Probes and hoses enter a laboratory freezer through plastic sleeves in its insulated lid and wall. Each sleeve needs a threaded mouth on the outside, so that a cap can shut it. z = 0 is the painted outer skin.

- Sleeve: 32 mm outside diameter, ending at z = 12. It comes through a 32.4 mm hole in the 1.2 mm steel skin.
- Cap: chromed brass, 52 mm outside, thread M42 x 1.5. Screwed down, its lower edge stands at z = 3.2.
- A 2 mm silicone disc in the cap seals on the mouth's end at z = 12.
- Users tighten the cap by hand, to about 1.8 N m.
- The mouth must cover the raw edge of the hole and spread knocks on the thin skin.
- Room air, detergent, 70% ethanol.
- 1200 a year.

A round part with a fine thread, at 1200 a year, suits turning from bar. Stainless 304 stands the ethanol without a coating that the thread would wear off, and it doesn't gall against a brass cap as it might against a stainless one.

The bore is 32.2 mm, a 0.1 mm gap round the sleeve for adhesive. A flange of 68 x 1.5 mm lies on the skin. It laps the hole by about 18 mm all round, hides its edge and spreads side loads.

The M42 x 1.5 thread runs from z = 4.5 to the top. Below it a relief 3 mm wide and 39.6 mm across lets the tool run out and the cap come fully down. The wall there is still 3.7 mm. A 1 mm chamfer at the top starts the cap and leaves a flat ring, 3.9 mm wide, for the seal.

The part in CadQuery (millimetres):

```python
"""Port neck."""

import cadquery as cq

PORT_FLANGE_D = 68
PORT_FLANGE_T = 1.5
PORT_THREAD = 42
NECK_H = 12
NECK_BORE = 32.2
NECK_RELIEF = 39.6
RELIEF_W = 3

bore, r, relief = NECK_BORE / 2, PORT_THREAD / 2, NECK_RELIEF / 2

# A profile of radius and z, revolved.
result = (
    cq.Workplane("XZ")
    .polyline([
        (bore, 0),
        (PORT_FLANGE_D / 2, 0),
        (PORT_FLANGE_D / 2, PORT_FLANGE_T),
        (relief, PORT_FLANGE_T),
        (relief, PORT_FLANGE_T + RELIEF_W),
        (r, PORT_FLANGE_T + RELIEF_W),
        (r, NECK_H - 1),
        (r - 1, NECK_H),
        (bore, NECK_H),
    ])
    .close()
    .revolve(360, (0, 0, 0), (0, 1, 0))
)
```
